- Carries the two magnet rings of a tachometer on a motor shaft. Datum: the shaft shoulder it rests on.
- Shaft: 14.97 mm, key 5 × 5 × 16 set 3 mm deep. A nut and a 24 mm washer clamp the hub at 26 mm.
- Signal ring: 26 × 32 × 8 mm, six poles, radial field, from 8 to 16 mm, glued.
- Steel screen: bore 23 mm, 1.5 mm thick, from 21.5 mm. The commutation ring, 28 × 40 × 3 mm, is glued on it and ends at 26 mm.
- The poles of both rings are set to the key.
- Around it: a stator bore of 33 mm from 7 to 17 mm, its coil ends, which leave 36.8 mm from 3.9 to 20.1 mm, and 50 mm in front of them.
- 3,000 rpm, 2,500 a year.

The signal ring's field is radial and has to close behind the magnet, so the hub is steel. Free-cutting 11SMnPb30 turns quickly and the load is tiny. Zinc plating keeps rust off.

Three outside steps place the parts. A 30 mm shoulder ends at 8 mm and stops the signal ring. The ring's seat is 25.94 mm, which leaves a thin glue gap. At 21.5 mm the hub drops to 22.9 mm, and this second shoulder locates the screen with the commutation ring on it. Both magnets therefore get their axial position from turned faces.

The bore is 15 mm with a broached keyway through the full length. The keyway reaches 9.8 mm from the axis and leaves 1.3 mm of wall at its corners under the screen's seat. That is thin, but the key carries little more than the inertia of the hub and its rings. The keyway is also the mark for the gluing jig that sets the poles.

The part in build123d (millimetres):

```python
"""Tacho hub."""

from math import radians, sin, tan
from build123d import *

CUT = Mode.SUBTRACT
TACHO_STACK_AT = 7
TACHO_STACK_L = 10
TACHO_HUB_D, TACHO_HUB_L, TACHO_SEAT_D = 26, 26, 15
TACHO_RING = (26, 32, 8)
SCREEN_T = 1.5
HALL_RING = (28, 40, 3)
SCREEN_BORE = 23
TACHO_KEY = (5, 5, 16, 3)


def corner_arc(before, corner, after):
    """Start, middle and end of the radius at a corner (u, v, radius)."""
    p = Vector(*corner[:2])
    a, b = (Vector(*before[:2]) - p).normalized(), (Vector(*after[:2]) - p).normalized()
    angle, radius = radians(a.get_angle(b)) / 2, corner[2]
    return p + a * radius / tan(angle), p + (a + b).normalized() * radius * (1 / sin(angle) - 1), p + b * radius / tan(angle)


def outline(points, plane=Plane.XY):
    """A face through (u, v) or (u, v, corner radius)."""
    turns = [corner_arc(points[k - 1], p, points[(k + 1) % len(points)]) if len(p) == 3 else (Vector(*p),) for k, p in enumerate(points)]
    edges = []
    for turn, following in zip(turns, turns[1:] + turns[:1]):
        if len(turn) == 3:
            edges.append(Edge.make_three_point_arc(*turn))
        if (turn[-1] - following[0]).length > 1e-6:
            edges.append(Edge.make_line(turn[-1], following[0]))
    face = Face(Wire(edges))
    return plane * (face if face.normal_at().Z > 0 else -face)


def half(points):
    """The half section of a round piece, from (radius, z) points."""
    return outline(points, Plane.XZ)


def keyway_top(key, seat):
    return seat / 2 + key[1] - key[3] + 0.3


TACHO_RING_AT = TACHO_STACK_AT + (TACHO_STACK_L - TACHO_RING[2]) / 2
SCREEN_AT = TACHO_HUB_L - HALL_RING[2] - SCREEN_T
RING_SEAT_R, SCREEN_SEAT_R = TACHO_HUB_D / 2 - 0.03, SCREEN_BORE / 2 - 0.05
TACHO_HUB_OUTSIDE = [(SCREEN_SEAT_R - 0.4, TACHO_HUB_L), (SCREEN_SEAT_R, TACHO_HUB_L - 0.4), (SCREEN_SEAT_R, SCREEN_AT), (RING_SEAT_R - 0.4, SCREEN_AT), (RING_SEAT_R, SCREEN_AT - 0.4),
                     (RING_SEAT_R, TACHO_RING_AT), (TACHO_HUB_D / 2 + 2, TACHO_RING_AT), (TACHO_HUB_D / 2 + 2, 0)]
TACHO_HUB_INSIDE = [(TACHO_SEAT_D / 2 + 0.5, TACHO_HUB_L), (TACHO_SEAT_D / 2, TACHO_HUB_L - 0.5), (TACHO_SEAT_D / 2, 0.5), (TACHO_SEAT_D / 2 + 0.5, 0)]

with BuildPart() as hub:
    revolve(half([*TACHO_HUB_OUTSIDE, *reversed(TACHO_HUB_INSIDE)]), Axis.Z)
    Box(keyway_top(TACHO_KEY, TACHO_SEAT_D), TACHO_KEY[0], TACHO_HUB_L, align=(Align.MIN, Align.CENTER, Align.MIN), mode=CUT)

result = hub.part
```
